An emergency stop button has to face outward from the side of a walking robot, where a load lying over the robot's top can't cover it. The bracket hangs on the vertical edge of the 8 mm top plate, which has two M4 threads 36 mm apart, 4 mm below its top face. The button fits a 22 mm panel hole, has a 40 mm head, and its axis lies 48 mm below the top face, midway between the threads. Nothing may stand above that face. People will hit the button with up to 200 N; one bracket is needed, for dry use.

Edge and button face the same way, so a flat piece does the job without a bend. I laser-cut it from 5052-H32, 50 mm wide and 73 mm high, with its top flush with the plate's face and 25 mm of metal below the button's axis. The button's hole is 22.3 mm.

A blow of 200 N bends the bracket over the plate's lower edge, 40 mm above the button: 200 × 40 / (50 × 4² / 6) = 60 MPa in 4 mm sheet. In 2 mm it would be 240 MPa, and the bracket would stay bent. The same blow pulls on the screws with 200 × 40 / 4 = 2,000 N, or 1,000 N each, which M4 screws hold.

The two 4.2 mm screw holes leave only 1.9 mm of metal to the top edge, so they are drilled after cutting. Their small play keeps the bracket level.

CAD program (CadQuery, mm):

```python
"""Stop bracket. Hangs on the top plate's edge, flush with the top face, so that no load covers the button.

The button's axis is x = y = 0, 48 mm below the top face; y points up, and the back that bears on the plate's edge is z = 0.
"""

import cadquery as cq

PLATE_T = 8
CLOSE = {3: 3.2, 4: 4.2}  # close clearance holes for M3 and M4 screws; the bracket takes M4
CHANNEL_CORNER = 3
STOP_DROP = 48
STOP_W, STOP_T, STOP_PITCH, STOP_HOLE = 50, 4, 36, 22.3  # the bracket, with the hole for a 22 mm button (IEC 60947-5-1)
STOP_HOLES = [(x * STOP_PITCH / 2, STOP_DROP - PLATE_T / 2) for x in (1, -1)]

bracket = (
    cq.Workplane("XY")
    .center(0, (STOP_DROP - STOP_W / 2) / 2)
    .rect(STOP_W, STOP_DROP + STOP_W / 2)
    .extrude(STOP_T)
    .edges("|Z")
    .fillet(CHANNEL_CORNER)
)
button_hole = cq.Workplane("XY").circle(STOP_HOLE / 2).extrude(STOP_T)
screw_holes = cq.Workplane("XY").pushPoints(STOP_HOLES).circle(CLOSE[4] / 2).extrude(STOP_T)

result = bracket.cut(button_hole).cut(screw_holes)
```
